In a robot's wrist, an air cylinder swings a flap through two links, one on each side of the flap, and this pin joins links and flap. The flap is 14 mm thick there, with a reamed 8 mm hole. Each link is 3 mm of bronze with an 8.1 mm bore and stands 0.2 mm off the flap's face; the links must be removable sideways. Fixed walls lie 22 mm to each side of the flap's middle. With the flap upright the links push with 1.4 kN together, and in every swing they rock on the pin by about 30°. One pin per wrist, 250 a year.

The pin must sit fast in the flap and be a bearing for the links. It is 8.02 mm across, a press fit in the 8 mm hole, with 0.08 mm of play in the link bores.

Each link brings 0.7 kN. That shears the pin with 700 N / 50 mm² = 14 MPa and presses on the bronze with 700 / (8 × 3) = 29 MPa. Wear decides, so the pin is 420 stainless, turned, hardened and ground.

Clips hold the links, since they come off sideways. The grooves are 0.95 mm wide with a 7 mm floor and start 10.4 mm from the middle, which gives each link 0.2 mm of play on both sides. They lie outside the links, so no load crosses the thinner section.

At 27 mm long the pin leaves 2.15 mm beyond each groove and 8.5 mm to the walls. Chamfers of 0.4 mm start it in the hole.

CAD program (CadQuery, mm):

```python
"""Link pin."""

import cadquery as cq

LINK_T = 3
LINK_PLAY = 0.2
FLAP_T = 14
PIN_D, PIN_PRESS, PIN_L, CLIP_BORE, CLIP_D, CLIP_T = 8, 0.02, 27, 7, 14, 0.9  # DIN 6799 clips
LINK_IN = FLAP_T / 2 + LINK_PLAY
CLIP_Z = LINK_IN + LINK_T + LINK_PLAY

groove = (
    cq.Workplane("XY")
    .workplane(offset=CLIP_Z)
    .circle(CLIP_D / 2)
    .circle(CLIP_BORE / 2)
    .extrude(CLIP_T + 0.05)
)

pin = (
    cq.Workplane("XY")
    .circle((PIN_D + PIN_PRESS) / 2)
    .extrude(PIN_L / 2, both=True)
    .faces("<Z or >Z")
    .edges()
    .chamfer(0.4)
    .cut(groove)
    .cut(groove.mirror("XY"))
)

result = pin
```
